- Lower half of a 9 V battery box on a tabletop robot. Six AA cells (14.5 x 50.5 mm at most) lie side by side, 15 mm apart.
- Datum: the box's middle, z = 0 on top of its shelf.
- Shelf: two beams along x, at y = 13 and -19, with 4.9 mm holes every 8 mm, one at x = -25. Screw heads rise 3.5 mm at x = -41. The beams are 7.8 mm thick; at x = 15 a 2.2 x 13 mm tapping screw with a 0.5 mm washer comes up through each.
- Contacts: seven plates, 0.8 mm thick and 12 mm high, 11 or 26 mm wide. Their backs lie at y = -33 and 24.9. Springs push each cell with about 5 N, all the time.
- Lid: 95 x 80 mm, corners of 4 mm, meeting at z = 9.1. It has ledges at x = ±23, z = 18.9, on walls at y = ±38.3, and opens by hand.
- Rear wall: slide switch, 11.6 x 5 x 5.6 mm, at x = 35; 3 mm lead at x = -38.
- 50,000 a year.

Six springs push each contact wall with 6 x 5 = 30 N for years, and plastic creeps. That load shapes the tray, which is moulded in ABS with 1.6 mm walls.

Dividers between the cells, 4.8 mm high, tie the contact walls to the floor. Each is joined to one wall, two to the front and three to the rear, and ends 0.2 mm short of the plate at the other. The walls' roots are rounded, and pads 0.5 mm high lift the plates clear of the rounding. Each plate is pressed into grooves 2.9 mm deep, 0.05 mm tight, so it stays when a cell is pulled out. The kerbs that form the grooves stand 0.9 mm proud of the plate, less than a cell's 1 mm cap, so contact is sure.

Feet 4.1 mm high clear the screw heads by 0.6 mm. Four pegs, 4.7 mm across, find the beam holes, and two bosses take screws from below.

Four snap arms, 6 mm wide, catch the lid's ledges by about 0.5 mm. Their barbs are ramped both ways, so the lid pulls off. Slides in the mould form them.

The model, in build123d:

```python
"""Battery tray; z = 0 is its underside, 4.1 mm above the top of the shelf."""

import math
from build123d import *

HOLE = 4.9
DRAFT = 0.6
RIB_ROOT = 0.5  # the radius at a rib's root
LEAD_IN = 0.3
X = Vector(1, 0, 0)
LEAN = math.tan(math.radians(DRAFT))


def polar(r, angle):
    return Vector(r * math.cos(math.radians(angle)), r * math.sin(math.radians(angle)), 0)


def heading(v):
    return math.degrees(math.atan2(v.Y, v.X))


def turned(points):
    """A solid of revolution about z through (r, z) points."""
    with BuildPart() as part:
        with BuildSketch(Plane.XZ):
            with BuildLine():
                Polyline(*points, close=True)
            make_face()
        revolve(axis=Axis.Z)
    return part.part


def peg(d, z0, z1):
    """A round post or core pin, d across at z1 and wider by the draft at z0."""
    return turned([(0, z0), (d / 2 + abs(z1 - z0) * LEAN, z0), (d / 2, z1), (0, z1)])


def prism(sketch, z0, z1, draft=DRAFT):
    """The sketch at z0, drawn to z1 with draft."""
    with BuildPart() as part:
        extrude(Pos(0, 0, z0) * sketch, amount=abs(z1 - z0), dir=(0, 0, math.copysign(1, z1 - z0)), taper=draft)
    return part.part


def blended(sketch, z0, z1, r):
    """A prism whose far edge is rounded."""
    with BuildPart() as part:
        add(prism(sketch, z0, z1))
        fillet(part.edges().group_by(Axis.Z)[-1 if z1 > z0 else 0], r)
    return part.part


def hull(circles, inset=0):
    """The outline that is stretched round circles (x, y, r), listed counter-clockwise."""
    discs = [(Vector(x, y), r - inset) for x, y, r in circles]
    normals = [heading(q - p) - math.degrees(math.acos((r - s) / (q - p).length)) for (p, r), (q, s) in zip(discs, discs[1:] + discs[:1])]
    edges = []
    for k, (centre, r) in enumerate(discs):
        before, after, (following, s) = normals[k - 1], normals[k], discs[(k + 1) % len(discs)]
        middle = before + (after - before) % 360 / 2
        edges.append(Edge.make_three_point_arc(*(centre + polar(r, a) for a in (before, middle, after))))
        edges.append(Edge.make_line(centre + polar(r, after), following + polar(s, after)))
    return Face(Wire(edges))


def corners(x0, y0, x1, y1, r):
    return [(x0 + r, y0 + r, r), (x1 - r, y0 + r, r), (x1 - r, y1 - r, r), (x0 + r, y1 - r, r)]


def oblong(x0, y0, x1, y1):
    return Face(Wire.make_polygon([(x0, y0), (x1, y0), (x1, y1), (x0, y1)]))


SCREW_PILOT = 1.7


def rib(x0, y0, x1, y1, root, tip):
    return prism(oblong(x0, y0, x1, y1), root, tip)


WING_STUDS = [(40, -64), (40, -96)]
BOX_WIDTH, BOX_DEPTH, BOX_HEIGHT, BOX_RADIUS, BOX_WALL = 95, 80, 19, 4, 1.6
BOX_AT = Vector(81, -77, 56)
BOX_SEAM = 5
CELL_LENGTH = 50.3
CELL_PITCH = 15
SPRING_FITTED = 6
CONTACT_THICK, CONTACT_HEIGHT, CONTACT_SHORT, CONTACT_WALL = 0.8, 12, 11, 1.4
CONTACT_PRESS, CONTACT_PLAY = 0.05, 0.2  # a contact is tight behind its kerbs, and clear of a divider's end
KERB, KERB_THICK, KERB_LEAD = 8, 0.95, 0.2  # a kerb stands less proud of its contact than the 1 mm cap of an IEC R6 cell
DIVIDER, DIVIDER_HEIGHT = 1.1, 4.8
CONTACT_FOOT = BOX_WALL + RIB_ROOT  # the contacts stand on pads, above the rounded root of their wall
CELL_XS = [(k - 2.5) * CELL_PITCH for k in range(6)]
BAY_FRONT = -BOX_DEPTH / 2 + 7
BAY_REAR = BAY_FRONT + 2 * CONTACT_THICK + CELL_LENGTH + SPRING_FITTED
BOX_PEGS, BOX_BOSSES = ([Vector(x - BOX_AT.X, y - BOX_AT.Y) for x in xs for _, y in WING_STUDS] for xs in ((56, 104), (96,)))
BOX_LIFT, BOX_FOOT, BOX_PEG, PEG_CORE, BOSS_CAP = 4.1, 7, 4.5, 2.2, 1
BOX_HOOKS, HOOK_WIDTH = [(x, way) for x in (-23, 23) for way in (-1, 1)], 6
SWITCH_X, SWITCH_SIZE = 35, (11.6, 5, 5.6)
SWITCH_Y = BOX_DEPTH / 2 - BOX_WALL - 0.2
LEAD_X = -38
LEAD_LEVEL = 6.7
LEAD_GRIP = 2.6
GRIP_Y = 34.5


def box_outline(inset=0):
    return hull(corners(-BOX_WIDTH / 2, -BOX_DEPTH / 2, BOX_WIDTH / 2, BOX_DEPTH / 2, BOX_RADIUS), inset)


def tray_hollows():
    """The room above the floor, the pegs' cores and the bosses' screw holes."""
    room = blended(box_outline(BOX_WALL), BOX_SEAM + 0.5, BOX_WALL, BOX_WALL / 2)
    # the switch stands close to the wall, in a square seat
    switch = rib(SWITCH_X - SWITCH_SIZE[0] / 2 - 0.7, SWITCH_Y - 2, SWITCH_X + SWITCH_SIZE[0] / 2 + 0.7, SWITCH_Y + 0.1, BOX_SEAM, BOX_WALL)
    return [room + switch, *(Pos(p) * peg(PEG_CORE, -BOX_LIFT - BOX_PEG, 0) for p in BOX_PEGS),
            *(Pos(p) * peg(SCREW_PILOT - 0.06, -BOX_LIFT, BOX_WALL - 0.3) for p in BOX_BOSSES)]


def hook(x, way):
    """A snap arm on the tray's long wall; its barb has a ramp each way, so that the lid is pushed on and pulled off by hand."""
    face, top = BOX_DEPTH / 2 - BOX_WALL - 0.25, BOX_HEIGHT - BOX_WALL - 0.5
    line = [(face - 1.2, BOX_WALL - 0.2), (face + 0.6, BOX_WALL - 0.2), (face + 0.6, BOX_SEAM), (face, BOX_SEAM), (face - 0.1, top - 2.3), (face + 0.65, top - 1.55), (face + 0.65, top - 1.3), (face - 0.2, top), (face - 1.03, top)]
    with BuildPart() as part:
        with BuildSketch(Plane.YZ.offset(x)):
            with BuildLine():
                Polyline(*((way * y, z) for y, z in line), close=True)
            make_face()
        extrude(amount=HOOK_WIDTH / 2, both=True)
    return part.part


def kerb(x0, x1, y, way):
    """It presses the edges of the contacts against their wall; the face that grips has a lead-in and no draft."""
    face, floor = CONTACT_THICK - CONTACT_PRESS, BOX_WALL - 0.2
    back = face + KERB_THICK
    line = [(face, floor), (back + (BOX_SEAM - floor) * LEAN, floor), (back, BOX_SEAM), (face + KERB_LEAD, BOX_SEAM), (face, BOX_SEAM - 3 * KERB_LEAD)]
    with BuildPart() as part:
        with BuildSketch(Plane.YZ.offset(x0)):
            with BuildLine():
                Polyline(*((y + way * u, z) for u, z in line), close=True)
            make_face()
        extrude(amount=x1 - x0, dir=X)
        add(rib(x0, y - 2 * back, x1, y + 2 * back, floor, BOX_SEAM), mode=Mode.INTERSECT)
    return part.part


def contacts(way):
    """(x, cells) of the contact plates in the front row (way 1) and the rear row."""
    if way > 0:
        return [(x + CELL_PITCH / 2, 2) for x in CELL_XS[::2]]
    return [(CELL_XS[0], 1), *((x + CELL_PITCH / 2, 2) for x in CELL_XS[1:-1:2]), (CELL_XS[-1], 1)]


def contact_stops(way):
    return [x + side * cells * CELL_PITCH / 2 for (x, cells), side in [(contacts(way)[0], -1), *((c, 1) for c in contacts(way))]]


room, *bores = tray_hollows()
half, floor = BOX_WIDTH / 2 - BOX_WALL + 0.3, BOX_WALL - 0.2
end, stop = half - 2.2, (CELL_PITCH - CONTACT_SHORT) / 2
rows, walls, ribs = ((BAY_FRONT, 1), (BAY_REAR, -1)), [], []
for x in (x + CELL_PITCH / 2 for x in CELL_XS[:-1]):
    # the dividers brace the walls against the springs: each runs into one wall, between two contacts, and up to a link at the other
    front, rear = (y + way * (-0.2 if x in contact_stops(way) else CONTACT_THICK + CONTACT_PLAY) for y, way in rows)
    ribs.append(rib(x - DIVIDER / 2, front, x + DIVIDER / 2, rear, floor, BOX_WALL + DIVIDER_HEIGHT))
for y, way in rows:
    # each contact is pressed into a groove at both edges, made of the wall, a stop and a kerb; the grooves end at the seam and have no draft
    (a, b), (c, d) = sorted((y, y - way * CONTACT_WALL)), sorted((y - way * 0.2, y + way * (CONTACT_THICK + 0.2)))
    walls.append(prism(oblong(-end, a, end, b), floor, BOX_SEAM, 0) + rib(-end, a, end, b, BOX_SEAM, BOX_WALL + CONTACT_HEIGHT - 2))
    ribs += [rib(x - 1, c, x + 1, d, floor, CONTACT_FOOT) for x in CELL_XS]
    ribs += [prism(oblong(max(x - stop, -end), c, min(x + stop, end), d), floor, BOX_SEAM, 0) for x in contact_stops(way)]
    ribs += [kerb(max(x - KERB / 2, -half), min(x + KERB / 2, half), y, way) for x in contact_stops(way)]
# ribs take the thumb's push on the switch, and two jaws pinch the lead's sheath, which a rib of the lid shuts in
cheek, back = SWITCH_SIZE[0] / 2 + 0.1, SWITCH_Y - SWITCH_SIZE[1]
ribs += [rib(SWITCH_X + x, back, SWITCH_X + x + 1.2, SWITCH_Y + 0.6, floor, BOX_SEAM) for x in (cheek, -cheek - 1.2)]
ribs.append(rib(SWITCH_X - 0.6, back - 3, SWITCH_X + 0.6, back - 0.1, floor, BOX_SEAM))
ribs += [rib(LEAD_X + x, GRIP_Y - 1, LEAD_X + x + 1.6, GRIP_Y + 2.5, floor, LEAD_LEVEL + LEAD_GRIP / 2 - 0.1) for x in (LEAD_GRIP / 2, -LEAD_GRIP / 2 - 1.6)]
foot, shank = [(0, 0.2), (BOX_FOOT / 2 + 0.05, 0.2), (BOX_FOOT / 2, -BOX_LIFT)], HOLE / 2 - 0.1
with BuildPart() as part:
    add(prism(box_outline(), BOX_SEAM, 0))
    fillet(part.edges().group_by(Axis.Z)[0], 1.5)
    add([Pos(p) * turned([*foot, (shank, -BOX_LIFT), (shank - 0.05, LEAD_IN - BOX_LIFT - BOX_PEG), (shank - LEAD_IN, -BOX_LIFT - BOX_PEG), (0, -BOX_LIFT - BOX_PEG)]) for p in BOX_PEGS])
    add([Pos(p) * turned([*foot, (0, -BOX_LIFT)]) for p in BOX_BOSSES])
    add(room, mode=Mode.SUBTRACT)
    add(walls)
    fillet(part.edges(Select.NEW), RIB_ROOT)
    add([*ribs, *(hook(*h) for h in BOX_HOOKS), *(Pos(p) * peg(3.8, floor, BOX_WALL + BOSS_CAP) for p in BOX_BOSSES)])
    add(bores, mode=Mode.SUBTRACT)

result = part.part
```
